Background: a microplate is set over this part, which holds one magnet under each of its 384 wells. Heights are from the part's underside, which lies on a steel plate; positions are from its centre.

- Magnets, 3 x 6 mm, stand on the steel at 4.5 mm pitch, 24 x 16. Like poles face up, so they push sideways on each other.
- The microplate's skirt is 125.2 x 82.9 mm inside and can shift 0.36 mm. Its well undersides lie 1 to 2 mm above its base and must come within 0.5 mm of the magnets.
- Four M2.5 screws come up through the steel at ±58.5, ±16 mm and reach 4.2 mm high.
- Guides stand 128.4 mm apart lengthwise and 86.2 mm crosswise. The part is centred by the first and adjustable by at least 0.3 mm each way between the second.
- Set screws press on the long edges at ±46.5 mm, 1.5 mm up, over a 3 mm circle.
- Non-magnetic; wiped with ethanol; 200 a year.

Magnet tops stand 6 mm up. Putting the skirt's ledge at 4.5 mm places them 1.5 mm above it: low wells rest on the magnets, and high ones stay within 0.5 mm. Inside the skirt a 1 mm deck, 123.8 x 81.6 mm, supports the magnets further up. With the part centred, it leaves the shifted skirt 0.3 mm, and its edge is chamfered 0.5 mm as a lead-in.

Aluminium 6061-T6 is non-magnetic and anodises against wiping. Outline, deck, bores and threads are milled and drilled in one set-up, which ties the grid to the edges that locate it.

The bores are 3.15 mm, for a thin glue line, and leave 1.35 mm webs. They run through, so the steel sets the magnets' height. A 0.4 mm relief underneath takes air and surplus glue.

At 128.2 x 85.2 mm the part has 0.1 mm at each end and 0.5 mm of adjustment each way. The 4.5 mm edge covers the set screws' points.

The part in build123d (millimetres):

```python
"""Magnet holder."""

from build123d import *

NEST_L, NEST_W = 128.4, 86.2  # between the fingers: nest for an ANSI/SLAS 1 microplate
COLUMNS, ROWS, PITCH = 24, 16, 4.5  # ANSI/SLAS 4 well positions
BORE_D = 3.15  # leaves a glue line round the magnet after anodising
MOUTH_D = 3.5  # lead-in of the bores and threads
END_PLAY = 0.1  # the end fingers centre the holder lengthwise within this
TRIM = 0.5  # the set screws shift it this far each way across
LEDGE_T, DECK_H = 4.5, 1
DECK_L, DECK_W, DECK_CUT, DECK_LEAD_IN = 123.8, 81.6, 5, 0.5
RELIEF_L, RELIEF_W, RELIEF_H, RELIEF_R = 111, 75, 0.4, 7  # under the bores: vents them and takes the surplus glue
SCREW_X, SCREW_Y = 58.5, 16
SCREW_D = 2.5
HOLDER_L, HOLDER_W, HOLDER_T = NEST_L - 2 * END_PLAY, NEST_W - 2 * TRIM, LEDGE_T + DECK_H
SCREW_PLACES = [(i * SCREW_X, j * SCREW_Y) for i, j in ((-1, -1), (1, -1), (1, 1), (-1, 1))]
ON_FLOOR = (Align.CENTER, Align.CENTER, Align.MIN)

with BuildPart() as holder:
    Box(HOLDER_L, HOLDER_W, LEDGE_T, align=ON_FLOOR)
    with BuildSketch(Plane.XY.offset(LEDGE_T)) as deck:
        Rectangle(DECK_L, DECK_W)
        chamfer(deck.vertices(), DECK_CUT)
    extrude(amount=DECK_H)
    chamfer(holder.edges().group_by(Axis.Z)[-1], DECK_LEAD_IN)
    with BuildSketch():
        RectangleRounded(RELIEF_L, RELIEF_W, RELIEF_R)
    extrude(amount=RELIEF_H, mode=Mode.SUBTRACT)
    with Locations((0, 0, HOLDER_T)):
        with Locations(*SCREW_PLACES):
            CounterSinkHole(SCREW_D / 2, MOUTH_D / 2, counter_sink_angle=90)  # M2.5 threads
        with GridLocations(PITCH, PITCH, COLUMNS, ROWS):
            CounterSinkHole(BORE_D / 2, MOUTH_D / 2, counter_sink_angle=90)

result = holder.part
```
